Wall and top of a vacuum vessel under a wafer chuck; 40 a year. Sizes in mm, heights from the frame.

- **Frame, 0:** six M6 and two 6 mm pins on 284; pins in line with the port.
- **Floor disc:** 261.7 across, 12 thick, top at 22; joined leak-tight for good, pushed up with 5.8 kN.
- **Chuck:** 191 flange seated at 112.5, 168 clear opening, four M4 on 180; 100 N.
- **Upper chamber:** O-ring on a flat face at 120, from 266 to 282; centred on 300 outside; 6 kN.
- **Pump adapter:** axis at 82; 63 flange seated 143 from the centre, 45 spigot 6.5 further in, 32 bore, four M3 on 53.5; 160 N.
- **Gas:** drawn evenly from round the chuck into the space below, then to the adapter.
- **Environment:** high vacuum inside, 150 °C bake, no trapped gas.

The space below the chuck is wider than its opening, so I hollow the part from the foot and let the floor disc close it. Wall and deck stay one piece, with no seam near the wafer. A forged 304L ring suits 40 a year, welds well and is turned, then milled.

Sixteen 30 mm holes on a 227 mm circle have 14 times the port's area, so the port, not the deck, limits the flow. They reach 257 mm, hence the 260 mm bore. The 19.5 mm wall takes the adapter's steps and leaves 5.5 mm behind its blind threads.

The disc meets a shoulder at 22 mm, where air pressure holds it. Its 262 mm seat is 2 mm long and opens to 268 mm, leaving the weld's root open to backing gas and test helium. The chuck's M4 threads go right through the ledge and trap nothing. The seal land stands 0.5 mm proud, so it can be skimmed last.

The part in build123d (millimetres):

```python
"""Housing."""

from build123d import *

EDGE = 0.5  # chamfer on edges that a hand or a seal meets
M3, M4, M5, M6 = 3, 4, 5, 6
PITCH = {M3: 0.5, M4: 0.7, M5: 0.8, M6: 1}
HEIGHT = 120
RIM_D, RIM_H, RIM_EDGE = 300, 4.5, 0.3  # turned band that centres the upper chamber
WALL_D, BORE_D = 299, 260
LAND_D, LAND_H = 283, 0.5  # raised land that the upper chamber's O-ring seals on
RUNOUT_D, RUNOUT_DEPTH = 263, 0.8  # open 90 degree vee between land and deck; its depth is from the land
RIM_Z = HEIGHT - LAND_H
PORT_Z, PORT_D = 82, 32
FLANGE_D, FLANGE_DEPTH = 63, 6.5
SPIGOT_D, SPIGOT_DEPTH = 45, 13
PORT_SCREWS, PORT_CIRCLE = 4, 53.5
PORT_THREAD, PORT_DRILL = 5, 7.5  # blind, so that they stay on the air side
DECK_T = 12
DECK_Z = RIM_Z - DECK_T
OPENING_D = 168
LEDGE_D, LEDGE_DEPTH = 191, 7  # centres the tool's electrostatic chuck and sets its height
LEDGE_Z = RIM_Z - LEDGE_DEPTH
CHUCK_SCREWS, CHUCK_CIRCLE = 4, 180  # tapped through so that they trap no gas
HOLES, HOLE_D, HOLE_CIRCLE = 16, 30, 227
FLOOR_Z = 22
SEAT_D, SEAT_H = 262, 2  # short seat that locates the base plate, on the air side of the weld
FOOT_D = 268  # leaves the weld's root open to backing gas, rinse and test helium
FLARE = (FOOT_D - SEAT_D) / 2  # leads the plate into its seat
MOUNTS, MOUNT_CIRCLE, MOUNT_THREAD, MOUNT_DRILL = 6, 284, 11, 14  # blind M6 on the air side
DOWELS, DOWEL_START = 2, 90  # in line with the side port
DOWEL_D, DOWEL_DEPTH = 6, 10  # reamed H7 for the frame's ISO 2338 pins


def circles(part, *places):
    """The level circular edges at the given (diameter, height) places."""
    return [e for e in part.edges().filter_by(GeomType.CIRCLE) for d, z in places
            if abs(2 * e.radius - d) < 0.01 and abs(e.arc_center.Z - z) < 0.01]


with BuildPart() as housing:
    # Wall, rim and seal land
    with BuildSketch():
        Circle(WALL_D / 2)
    extrude(amount=RIM_Z)
    with BuildSketch(Plane.XY.offset(RIM_Z)):
        Circle(RIM_D / 2)
    extrude(amount=-RIM_H)
    with BuildSketch(Plane.XY.offset(RIM_Z)):
        Circle(LAND_D / 2)
        Circle(RUNOUT_D / 2, mode=Mode.SUBTRACT)
    extrude(amount=LAND_H)
    with BuildSketch(Plane.XZ), Locations((RUNOUT_D / 2, HEIGHT)):
        RegularPolygon(RUNOUT_DEPTH, 4)
    revolve(axis=Axis.Z, mode=Mode.SUBTRACT)
    # Room under the deck
    with BuildSketch():
        Circle(BORE_D / 2)
    extrude(amount=DECK_Z, mode=Mode.SUBTRACT)
    # Seat for the base plate, and threads and dowel holes for the frame
    with Locations(-Plane.XY):
        CounterBoreHole(SEAT_D / 2, FOOT_D / 2, FLOOR_Z - SEAT_H - FLARE, FLOOR_Z)
        with Locations((0, 0, SEAT_H + FLARE - FLOOR_Z)):
            CounterSinkHole(SEAT_D / 2, FOOT_D / 2, SEAT_H + FLARE, 90)
        with PolarLocations(MOUNT_CIRCLE / 2, MOUNTS):
            CounterBoreHole((M6 - PITCH[M6]) / 2, M6 / 2, MOUNT_THREAD, MOUNT_DRILL)
        with PolarLocations(MOUNT_CIRCLE / 2, DOWELS, DOWEL_START):
            Hole(DOWEL_D / 2, DOWEL_DEPTH)
    with Locations((0, 0, RIM_Z)):
        # Chuck seat and its threads
        CounterBoreHole(OPENING_D / 2, LEDGE_D / 2, LEDGE_DEPTH)
        with PolarLocations(CHUCK_CIRCLE / 2, CHUCK_SCREWS):
            Hole(M4 / 2)
        # Pumping holes
        with PolarLocations(HOLE_CIRCLE / 2, HOLES):
            Hole(HOLE_D / 2)
    # Stepped side port and its threads
    with Locations(Plane.XZ.offset(WALL_D / 2)), Locations((0, PORT_Z)):
        Hole(FLANGE_D / 2, FLANGE_DEPTH)
        with Locations((0, 0, -FLANGE_DEPTH)):
            CounterSinkHole(SPIGOT_D / 2, SPIGOT_D / 2 + EDGE, SPIGOT_DEPTH - FLANGE_DEPTH, 90)
            with PolarLocations(PORT_CIRCLE / 2, PORT_SCREWS):
                CounterBoreHole((M3 - PITCH[M3]) / 2, M3 / 2, PORT_THREAD, PORT_DRILL)
        with Locations((0, 0, -SPIGOT_DEPTH)):
            CounterSinkHole(PORT_D / 2, PORT_D / 2 + EDGE, WALL_D / 2, 90)
    # Broken edges: the port's inner mouth, then the level ones
    chamfer(housing.edges().sort_by_distance((0, -BORE_D / 2, PORT_Z))[0], EDGE)
    chamfer(circles(housing, (WALL_D, 0), (FOOT_D, 0), (HOLE_D, DECK_Z), (HOLE_D, RIM_Z), (LEDGE_D, RIM_Z),
                    (OPENING_D, DECK_Z), (OPENING_D, LEDGE_Z)), EDGE)
    chamfer(circles(housing, (RIM_D, RIM_Z)), RIM_EDGE)

result = housing.part
```
